The hose mast of a welding carriage stands in a clamp in front of the chassis. Design the piece that carries this clamp; 400 a year. Datum: the chassis end face, its centreline, and the plate that the carriage drives on.

- Chassis: M5 threads at 20 mm to each side, heights 39 and 61.
- Clamp: sits at height 122, its back 2 mm out from the end face. Two M5 screws come down from it, 8.5 mm out, at −6 and +19 mm across (plus is left, looking forward).
- Mast: 22 mm thick, axis 27 mm out. If the clamp is loosened, the mast must not drop below height 44.
- Keep clear: a guide bar up to height 30; fittings from 31 mm outward on both sides; a rating plate with screws, standing out 1.7 mm above height 98.

The hose bears down with 80 N and can pull forward with 48 N at height 400.

Flat bar of 6061-T6, milled, does this without a weld. It is 15 mm thick, enough for the clamp's M5 threads in its top edge and for counterbored heads in its front.

It starts at height 32, 2 mm above the guide bar, and is 56 mm wide, which leaves 3 mm to the fittings on each side. From height 66.5 upward its back is cut away by 2 mm. There it clears the housing, a painted casting that can stand out a little past the chassis, and below it sits flat on the chassis. The cut would clear the rating plate and its screws too, but the bar and the clamp would hide the whole plate, which must stay readable. So the housing's designer is asked to move the 50 × 32 mm plate to the long side that carries the power supply, midway between the supply's four screws, whose heads leave 62 × 37 mm. The wall is only 6 mm thick there, so the plate's M2 threads should be 4 mm deep, for screws M2 × 4.

The hose's pull and weight bend it with about 18 N m at the upper screws. On some 1,460 mm³ that is 12 MPa, against a yield strength of at least 240 MPa, so strength is ample. The bar is stiff too: its bending lets the hose give by only about 0.4 mm at height 400. Each upper screw takes about 320 N.

An M6 thread at height 39 takes a stop screw. Its 10 mm head reaches under the mast, so a loosened mast lands on it at height 44.

CAD program (CadQuery, mm):

```python
"""Upright."""

from math import radians, tan
import cadquery as cq

BOTH = (-1, 1)
PITCH = {2: 0.4, 3: 0.5, 4: 0.7, 5: 0.8, 6: 1.0, 8: 1.25, 16: 1.5}
CLEAR = {2: 2.4, 3: 3.4, 4: 4.5, 5: 5.5, 6: 6.6}
COUNTERBORE = {4: 8, 5: 9.5, 6: 11}
DRILL_POINT = 140

HALF_L = 93
UPRIGHT_T = 15
UPRIGHT_W = 56
UPRIGHT_Z = 32
UPRIGHT_STEP = 66.5
FOOT_Z = 122
FOOT_X = (95, 136)
UPRIGHT_SCREWS = [(20 * i, z) for i in BOTH for z in (39, 61)]
FOOT_SCREWS = [(101.5, -6), (101.5, 19)]


def tapped(at, size, depth):
    """A blind tapped hole, down from its mouth, with the core drilled two pitches deeper."""
    r = size / 2
    core, deep = r - PITCH[size] / 2, depth + 2 * PITCH[size]
    tip = deep + core / tan(radians(DRILL_POINT / 2))
    return (
        cq.Workplane("XZ", origin=at)
        .polyline([(0, 0), (r, 0), (r, -depth), (core, -depth), (core, -deep), (0, -tip)])
        .close()
        .revolve(360, (0, 0, 0), (0, 1, 0))
    )


part = (
    cq.Workplane("XY", origin=(0, 0, UPRIGHT_Z))
    .box(UPRIGHT_T, UPRIGHT_W, FOOT_Z - UPRIGHT_Z, centered=(False, True, False))
    .edges("|X")
    .fillet(1)
)

# clears the cast housing
part = part.cut(
    cq.Workplane("XY", origin=(0, 0, UPRIGHT_STEP))
    .box(FOOT_X[0] - HALF_L, 2 * UPRIGHT_W, FOOT_Z - UPRIGHT_STEP, centered=(False, True, False))
)

outer_face = cq.Workplane("YZ", origin=(UPRIGHT_T, 0, 0))
part = part.copyWorkplane(outer_face).pushPoints(UPRIGHT_SCREWS).cboreHole(CLEAR[5], COUNTERBORE[5], 6)
part = part.copyWorkplane(outer_face).pushPoints([(0, UPRIGHT_SCREWS[0][1])]).hole(6)  # keeps a loosened mast off the work

for x, y in FOOT_SCREWS:
    part = part.cut(tapped((x - HALF_L, y, FOOT_Z), 5, 13))

result = part
```
